Three slip rings pass 28 A at 12 V from a wind turbine's turning head to fixed leads in its mast. This part holds and insulates them on the yaw axis. Heights are from the rotor's axis.

- Rings: 28 mm outside, 24 mm bore, 10 mm wide, middles at -19, -32 and -45. They must run true.
- Each has a copper tag, 6 × 1.5 mm, 120° apart. The legs lie 8 to 9.5 mm from the axis and end at -92.
- It stands in a fixed shaft's 26 mm bore, open from -69.5 down to a grommet at -81.6.
- It goes in from below, between sprung brushes whose horns stand 10.8 mm from the axis.
- A circlip must pass over it: at most 31 mm across above the shaft.
- Brush dust conducts. Damp mast air must stay out of the head.
- It must not feed a fire.
- Yearly need: 3,000.

Rings that are pushed on could turn or work loose, so the carrier is injection moulded round the rings and their tags. The PBT, with 30% glass, is a flame-retardant grade. The tracks are then skimmed and ground true to the spigot.

The spigot is 25.8 mm across and 12 mm long, with 0.1 mm a side for glue. Between the rings lie 3 mm of plastic. A groove 2 mm wide and 1.5 mm deep in each gap lengthens the surface path to 6 mm and breaks up a film of brush dust.

The top is a cone that starts 9.5 mm from the axis, inside the brushes' horns at 10.8 mm. It widens to 28 mm over 6.5 mm and so lifts them.

A solid core would cool slowly and sink, so it is hollow from the top, 17.5 mm across, with a rib over each tag. A 3 mm floor shuts out the mast's air.

The model, in FreeCAD:

```python
"""Ring carrier."""

import math
import FreeCAD as App
import Part
from FreeCAD import Vector

EDGE = 0.5  # broken edges of turned pieces
LEAD_BORE = 26  # takes the ring carrier
JOURNAL_TOP = -69.5
RING_D = 28
RING_BORE = 24
RING_WIDTH = 10
RING_Z = (-19, -32, -45)  # plus, minus, earth
CARRIER_TOP = -7
SPIGOT_DEPTH = 12
CARRIER_FOOT = JOURNAL_TOP - SPIGOT_DEPTH
CARRIER_BORE = 17.5
CARRIER_FLOOR = 3
CARRIER_SKIN = 1  # over the tags
CARRIER_DRAFT = 1
CARRIER_FILLET = 1
CARRIER_LEAD = (4.5, 6.5)  # a cone lifts the brushes, whose free horns stand 10.8 from the axis, as the carrier goes in: wide, long
CARRIER_GROOVE = (2, 1.5)  # between the rings, so that brush dust can't be smeared across: wide, deep
GROOVE_Z = [(upper + lower) / 2 for upper, lower in zip(RING_Z, RING_Z[1:])]
SPIGOT_PLAY = 0.1
RING_KEYWAY = (6.1, 12.2)  # seat of the tag: wide, from the axis
TAG_WIDTH = 6
TAG_T = 1.5
TAG_FOOT = 7.5
TAG_R = 9.5  # outside of its leg
TAG_JOG = 45
TAG_BEND = 1.5
TAG_TIP = -92


def outline(points):
    """A closed face in the XZ plane through (x, z) or (x, z, corner radius)."""
    corners = []
    for before, p, after in zip(points[-1:] + points[:-1], points, points[1:] + points[:1]):
        corner = Vector(p[0], 0, p[1])
        if len(p) > 2:
            radius = p[2]
            back = (Vector(before[0], 0, before[1]) - corner).normalize()
            ahead = (Vector(after[0], 0, after[1]) - corner).normalize()
            half = back.getAngle(ahead) / 2
            reach = radius / math.tan(half)
            middle = (back + ahead).normalize() * (radius / math.sin(half) - radius)
            corners.append((corner + back * reach, corner + middle, corner + ahead * reach))
        else:
            corners.append((corner,))
    edges = []
    for corner, following in zip(corners, corners[1:] + corners[:1]):
        if len(corner) == 3:
            edges.append(Part.Arc(*corner).toShape())
        edges.append(Part.LineSegment(corner[-1], following[0]).toShape())
    return Part.Face(Part.Wire(edges))


def ring_tag(ring_z):
    """Its foot is brazed into the ring's keyway; its leg passes the rings below and ends under the carrier, where the lead is soldered on."""
    seat, top, tip, slope = RING_KEYWAY[1], RING_WIDTH / 2, TAG_TIP - ring_z, math.radians(TAG_JOG)
    knee, shift = top - TAG_FOOT, TAG_T * math.tan(slope / 2)
    heel, wide = knee - (seat - TAG_R) / math.tan(slope), TAG_BEND + TAG_T
    side = outline([(seat, top), (seat, knee, wide), (TAG_R, heel, TAG_BEND), (TAG_R, tip), (TAG_R - TAG_T, tip),
                    (TAG_R - TAG_T, heel + shift, wide), (seat - TAG_T, knee + shift, TAG_BEND), (seat - TAG_T, top)])
    return side.translated(Vector(0, -TAG_WIDTH / 2, 0)).extrude(Vector(0, TAG_WIDTH, 0))


TAGS = [App.Placement(Vector(0, 0, z), App.Rotation(Vector(0, 0, 1), k * 360 / len(RING_Z))) for k, z in enumerate(RING_Z)]


def hollow_section(z, inset):
    """The bore with its ribs and rounded corners, drawn in by the draft."""
    def at(radius, angle):
        return Vector(radius * math.cos(angle), radius * math.sin(angle), z)

    flat, rounding = TAG_R - TAG_T - CARRIER_SKIN, 2 * CARRIER_FILLET
    rib, bore, radius = flat + TAG_WIDTH, CARRIER_BORE / 2 - inset, rounding - inset
    # the centres of the corners, from the axis and from the centre of the rib
    from_axis, from_rib = CARRIER_BORE / 2 - rounding, TAG_WIDTH + rounding
    turn = math.acos((from_axis ** 2 + rib ** 2 - from_rib ** 2) / (2 * from_axis * rib))
    pitch = 2 * math.pi / len(RING_Z)

    def corner(angle, rib_angle):
        centre = at(from_axis, angle)
        outward = (centre - at(0, 0)).normalize()
        ribward = (at(rib, rib_angle) - centre).normalize()
        return at(bore, angle), centre + (outward + ribward).normalize() * radius, centre + ribward * radius

    edges = []
    for k in range(len(RING_Z)):
        angle = k * pitch
        start, start_middle, rib_start = corner(angle - turn, angle)
        end, end_middle, rib_end = corner(angle + turn, angle)
        edges += [Part.Arc(start, start_middle, rib_start).toShape(),
                  Part.Arc(rib_start, at(flat - inset, angle), rib_end).toShape(),
                  Part.Arc(rib_end, end_middle, end).toShape(),
                  Part.Arc(end, at(bore, angle + pitch / 2), at(bore, angle + pitch - turn)).toShape()]
    return Part.Wire(edges)


def carrier_hollow():
    """Cored from the top, with a rib over each tag. The floor shuts out the damp air of the mast."""
    floor = CARRIER_FOOT + CARRIER_FLOOR
    inset = (CARRIER_TOP - floor) * math.tan(math.radians(CARRIER_DRAFT))
    hollow = Part.makeLoft([hollow_section(CARRIER_TOP, 0), hollow_section(floor, inset)], True, True)
    return hollow.makeFillet(CARRIER_FILLET, [e for e in hollow.Edges if e.CenterOfMass.z < floor + 0.01])


def carrier_outside():
    spigot, track = LEAD_BORE / 2 - SPIGOT_PLAY, RING_D / 2
    profile = outline([(0, CARRIER_FOOT), (spigot - EDGE, CARRIER_FOOT), (spigot, CARRIER_FOOT + 2 * EDGE), (spigot, JOURNAL_TOP), (track, JOURNAL_TOP),
                       (track, CARRIER_TOP - CARRIER_LEAD[1]), (track - CARRIER_LEAD[0], CARRIER_TOP), (0, CARRIER_TOP)])
    return profile.revolve(Vector(0, 0, 0), Vector(0, 0, 1), 360)


def brazed_ring(ring_z):
    """A slip ring with its tag, as it is laid in the mould: the braze has filled the keyway."""
    base = Vector(0, 0, -RING_WIDTH / 2)
    ring = Part.makeCylinder(RING_D / 2, RING_WIDTH, base).cut(Part.makeCylinder(RING_BORE / 2, RING_WIDTH, base))
    return ring.fuse(ring_tag(ring_z)).removeSplitter()


carrier = carrier_outside().cut(carrier_hollow())
for place, z in zip(TAGS, RING_Z):
    carrier = carrier.cut(brazed_ring(z).transformed(place.toMatrix()))
for z in GROOVE_Z:
    wide, deep = CARRIER_GROOVE
    base = Vector(0, 0, z - wide / 2)
    groove = Part.makeCylinder(RING_D / 2 + deep, wide, base).cut(Part.makeCylinder(RING_D / 2 - deep, wide, base))
    carrier = carrier.cut(groove)

result = carrier
Part.show(result)
```
